- Backs the pad that holds the user's shin just below the knee, in a walking exoskeleton. When the user is lifted from a seat, the shin presses on it with 700 N.
- Datum: the pad's outer edge at half its height; distances run inward, toward the other leg.
- It is carried by a bar, 15.6 mm high, that comes in from the outside 13.5 mm above the datum and ends at 107 mm, its last 7 mm rounded away from the plate. The bar has M5 threads at 29 and 89 mm.
- A foam pad, 114 wide, 182 high and 20 thick, is bonded to its front. A soft padded wing goes on from the pad's inner edge and needs backing at its root.
- A 50 mm webbing tab is bonded under the pad's outer edge.
- Nothing may stand up under the foam.
- Seen and touched daily, indoors. Each machine has a left and a right one: 400 a year.

A flat plate does this, laser-cut from 4 mm 6061-T6, rounded at its edges, countersunk and painted. It is 139 mm wide and 143 mm high with 18 mm corners. The 25 mm beyond the pad backs the root of the wing, and the pad overhangs the plate above and below, so the shin meets foam and no metal edge there. At the outside, though, the pad ends flush with the plate, and hands reach the plate's edges all round. Square, as the laser leaves them, these would be sharp to the touch, so they are rounded to 1 mm on both faces before painting.

The bar lies above the middle, so the longer part hangs below it: 77 mm from the bar's edge. Spread evenly, 700 N puts about 380 N on that part, which bends the plate by 14.6 Nm. The bar's flat face backs only 100 of the plate's 139 mm. Over 100 x 4 mm that is 55 MPa, far below the alloy's yield.

There are four screw holes, in two rows 13.5 mm above and below the middle, though each plate uses only two. Turned over end to end, the same outline would put its countersinks on the wrong side; with both rows, one piece serves both legs. The countersunk heads lie flush under the foam.

The model, in build123d:

```python
"""Knee plate. x runs inward from its outer edge."""

import math
from build123d import *

CLEAR = {3: 3.4, 4: 4.5, 5: 5.5, 6: 6.6, 8: 9, 10: 11}
ARM_BRACKET_SCREW = (64, 28)
BAR_H = 15.6
BRACKET_T = 16
KNEE_PLATE, KNEE_PLATE_T, KNEE_PLATE_SCREWS = (22, 165, -205, -66), 4, (-155, -95)
ORIGIN = [(0, 0)]
CUT = Mode.SUBTRACT


def both(points):
    """The points, and their mirror images across the x axis."""
    return [(x, s * y) for x, y in points for s in (1, -1)]


def outline(points):
    """A face through corners (x, y) or (x, y, radius)."""
    face = Face(Wire.make_polygon([p[:2] for p in points]))
    for x, y, r in (p for p in points if len(p) > 2):
        face = face.fillet_2d(r, [face.vertices().sort_by_distance((x, y, 0))[0]])
    return face if face.normal_at().Z > 0 else -face


def prism(shape, z0, z1, on=Plane.XY, mode=Mode.ADD):
    """Extrudes a face, or an outline's corners, between two heights over a plane."""
    face = outline(shape) if isinstance(shape, list) else shape
    extrude(on.offset(z0) * face, z1 - z0, dir=on.z_dir, mode=mode)


def rectangle(x0, x1, y0, y1, r=0):
    return [(x, y, r) if r else (x, y) for x, y in ((x0, y0), (x1, y0), (x1, y1), (x0, y1))]


def block(x0, x1, y0, y1, z0, z1, r=0, on=Plane.XY, mode=Mode.ADD):
    prism(rectangle(x0, x1, y0, y1, r), z0, z1, on, mode)


def rods(d, z0, z1, at=ORIGIN, on=Plane.XY):
    return [on * Solid.make_cylinder(d / 2, abs(z1 - z0), Plane((x, y, min(z0, z1)))) for x, y in at]


def bore(d, z0, z1, at=ORIGIN, on=Plane.XY):
    add(rods(d, z0, z1, at, on), mode=CUT)


def cone(d0, z0, d1, z1, at=ORIGIN, on=Plane.XY):
    add([on * Solid.make_cone(d0 / 2, d1 / 2, abs(z1 - z0), Plane((x, y, z0), z_dir=(0, 0, z1 - z0))) for x, y in at], mode=CUT)


def countersink(m, mouth, end, at=ORIGIN, on=Plane.XY):
    """For ISO 10642."""
    bore(CLEAR[m], mouth, end, at, on)
    cone(2.24 * m, mouth, CLEAR[m], mouth + math.copysign(2.24 * m - CLEAR[m], end - mouth) / 2, at, on)


BRACKET_X = (ARM_BRACKET_SCREW[0] - BRACKET_T / 2, ARM_BRACKET_SCREW[0] + BRACKET_T / 2)
BAR_X = BRACKET_X[1] + 0.2

with BuildPart() as part:
    top, bottom, inner, outer = KNEE_PLATE
    block(0, outer - inner, (top - bottom) / 2, (bottom - top) / 2, 0, KNEE_PLATE_T, r=18)
    fillet([e for face in part.faces().filter_by(Axis.Z) for e in face.edges()], 1)  # hands reach the edges all round
    countersink(5, KNEE_PLATE_T, 0, both([(outer - z, (top + bottom) / 2 - BAR_X - BAR_H / 2) for z in KNEE_PLATE_SCREWS]))

result = part.part
```
